A light toy robot drives on paper and has to grip it. We need the tyre for its driven wheels.

The wheel's rim is a plain plastic drum, 14.4 mm across at its inner flange and about 0.1 mm less at the open end, where the tyre goes on. From the flange the rim is 6 mm long, with its last 0.4 mm bevelled. The flange is 15.8 mm across. The tyre should roll at 17 mm across, within half a millimetre, because that sets the robot's height and speed, and the slot round it is 17.8 mm wide.

Each wheel carries about 0.25 N. The motor can put 6 mN·m into the wheel, and the tyre mustn't creep round the rim. It should go on by hand, without glue. Two per robot, 600,000 a year.

Natural rubber grips paper well at light load and stretches over a rim without damage, so the tyre is a plain ring pressed in a rubber mould.

It is 17 mm across and 5.8 mm wide, which covers the rim from the flange almost to its open end. The bore is 14.0 mm, so on the rim it is stretched by 0.4 mm, or nearly 3%. That brings the outside to about 17.3 mm, within the half millimetre allowed.

Is that enough to stop creep? The section is 1.5 by 5.8 mm. At a stiffness of 1.5 MPa its tension is about 0.34 N, and with a friction of 0.8 round the whole rim it holds about 1.7 N. The motor's 6 mN·m at the rim's radius of 7.2 mm is 0.8 N, so no glue is needed. The flange stops the tyre from walking inward.

Sixty shallow grooves, about 0.17 mm deep, run across the tread and leave fine ribs.

The model, in build123d:

```python
"""Tyre, about the wheel's axis. z runs outward from the robot's middle, so the end against the flange is at z = 15.6."""

from build123d import *

WHEEL_D = 17
WHEEL_FROM = 14.3
RIM_D = 14.4
WHEEL_FLANGE = 1.3
TYRE_W = 5.8
TYRE_RIBS = 60
TYRE_STRETCH = 0.4

with BuildPart() as tyre:
    with BuildSketch(Plane.XY.offset(WHEEL_FROM + WHEEL_FLANGE)):
        Circle(WHEEL_D / 2)
        with PolarLocations(WHEEL_D / 2 + 0.1, TYRE_RIBS, start_angle=180 / TYRE_RIBS):
            Circle(0.27, mode=Mode.SUBTRACT)
        Circle((RIM_D - TYRE_STRETCH) / 2, mode=Mode.SUBTRACT)
    extrude(amount=TYRE_W)

result = tyre.part
```
